This plate closes the 320 mm bore of a pendulum vacuum valve. Plan positions are from the bore's axis, heights from the valve's lower face, with the valve shut.

- Below, a ring bears on it at height 68, from radius 160 to 175, with a rubber seal at radius 167.
- Above, the body's seat lies at height 86, from radius 160 outwards.
- It hangs on a vertical shaft at (-214.5, -180). The shaft has eight flats, 8.5 from its axis, and an M8 cross thread at height 75, entered from the -30 degree side. The plate must come off towards that side.
- A clockwise swing of 75 degrees must clear the bore.
- Nothing may reach below height 63.
- Load: 0.12 MPa on either face, and 30 N m at the shaft.
- Etch gases, vacuum, 80 C.
- 400 a year.

The swing moves the plate's centre 2 x 280 x sin 37.5° = 341 mm. A radius of 175 covers the ring's full land and still clears the bore by 6 mm.

I mill it from 6061-T6 plate and hard anodise it against the gases. The rim is 18 mm thick, the distance between ring and seat. The middle is dished 5 mm, which takes about 1 kg off the end of the arm. The remaining 13 mm sees 1.24 x 0.12 x 167²/13² = 25 MPa.

A 3 x 1 mm bevel on the lower edge spares the rubber seal as the plate passes.

The hub is 22 mm tall, from 64 to 86. It has an open 90 degree vee whose faces meet two of the shaft's flats. One M8 screw through an 8.5 mm hole pulls the vee home, so there is no play, and the plate slides off sideways once the screw is out.

The part in build123d (millimetres):

```python
"""Plate."""

from collections import namedtuple
from math import acos, atan2, cos, degrees, hypot, radians, sin
from build123d import *

DOWN = (Align.CENTER, Align.CENTER, Align.MAX)
Holes = namedtuple("Holes", "places out d depth pitch", defaults=[0])  # with a pitch they are tapped


def polar(r, angle, about=(0, 0)):
    return about[0] + r * cos(radians(angle)), about[1] + r * sin(radians(angle))


def spot(frame, x, y, z=0):
    return tuple((frame * Pos(x, y, z)).position)


def moved(frame, plan):
    return [(*spot(frame, x, y)[:2], *rest) for x, y, *rest in plan]


ARM = 280
ARM_ANGLE = 40
PIVOT = polar(-ARM, ARM_ANGLE)
SHAFT = Pos(*PIVOT)
PLATE_R, PLATE_LOW, SEAT = 175, 68, 86
DISH = [(0, SEAT - 5), (148, SEAT - 5), (154, SEAT), (0, SEAT)]
PLATE_BEVEL = [(PLATE_R - 3, PLATE_LOW), (PLATE_R + 3, PLATE_LOW), (PLATE_R, PLATE_LOW + 1)]  # spares the gate seal
HUB, TANG_AF, TANG_LOW, HUB_BACK = Rot(0, 0, 60), 17, 64, 30
PLATE_SCREW_Z = (TANG_LOW + SEAT) / 2
PLATE_SCREW_OUT = Vector(spot(HUB, 0, -1))
HUB_CORNERS = [(12, -8, 6), (-15, -5, 3), (-12, 6 - HUB_BACK, 6)]
HUB_PLAN = moved(SHAFT * HUB, [*HUB_CORNERS, (9, 6 - HUB_BACK, 6)])
PLATE_PLAN = [(0, 0, PLATE_R), *moved(SHAFT, [(30, 85, -32)]), *moved(SHAFT * HUB, [*HUB_CORNERS, (11, -8 - HUB_BACK, -8)])]
FORK_R = 2.5  # the screw, at 24 N m, draws two flanks of the shaft's octagon into the fork's vee
VEE = (TANG_AF / 2 - FORK_R) / cos(radians(45))
FORK = [*((x, abs(x) - VEE, FORK_R) for x in (-8, -1.7, 1.7, 8)), (8, 3, FORK_R), (-8, 3, FORK_R)]
PLATE_HOLE = Holes([spot(SHAFT * HUB, 0, -HUB_BACK, PLATE_SCREW_Z)], PLATE_SCREW_OUT, 8.5, HUB_BACK - 6)


def wrapped(plan):
    """Each circle of a plan as (centre, radius, the angle at which the outline meets it, the angle that it turns)."""
    circles = [(*c, 0)[:3] for c in plan]
    normals = [degrees(atan2(b[1] - a[1], b[0] - a[0]) - acos((a[2] - b[2]) / hypot(b[0] - a[0], b[1] - a[1])))
               for a, b in zip(circles, circles[1:] + circles[:1])]
    return [((x, y), r, start, (end - start) % 360 - 360 * (r < 0))
            for (x, y, r), start, end in zip(circles, normals[-1:] + normals, normals)]


def outline(plan):
    arcs = [[polar(r, start + turn * k / 2, centre) for k in range(3)] for centre, r, start, turn in wrapped(plan)]
    edges = []
    for arc, after in zip(arcs, arcs[1:] + arcs[:1]):
        if arc[0] != arc[2]:
            edges.append(Edge.make_three_point_arc(*arc))
        edges.append(Edge.make_line(arc[2], after[0]))
    return Face(Wire(edges))


def facing(at, out):
    return Location(Plane(at, z_dir=out))


def prism(plan, low, high, mode=Mode.ADD, plane=Plane.XY, taper=0):
    extrude(plane.offset(low) * outline(plan), high - low, dir=plane.z_dir, taper=taper, mode=mode)


def pocket(plan, low, high, plane=Plane.XY):
    prism(plan, low, high, Mode.SUBTRACT, plane)


def turned(section, mode=Mode.ADD, start=0, angle=360):
    revolve(Rot(90, start, 0) * outline(section), Axis.Z, angle, mode=mode)


def groove(section):
    turned(section, Mode.SUBTRACT)


def drill(*patterns):
    for places, out, d, depth, pitch in patterns:
        with Locations(*[facing(at, out) for at in places]):
            Cylinder(d / 2, depth, align=DOWN, mode=Mode.SUBTRACT)
            if pitch:
                Cylinder((d - pitch) / 2, depth + 2 * pitch, align=DOWN, mode=Mode.SUBTRACT)


with BuildPart() as plate:
    prism(PLATE_PLAN, PLATE_LOW, SEAT)
    groove(DISH)
    groove(PLATE_BEVEL)
    prism(HUB_PLAN, TANG_LOW, PLATE_LOW)
    pocket(moved(SHAFT * HUB, FORK), TANG_LOW, SEAT)
    drill(PLATE_HOLE)

result = plate.part
```
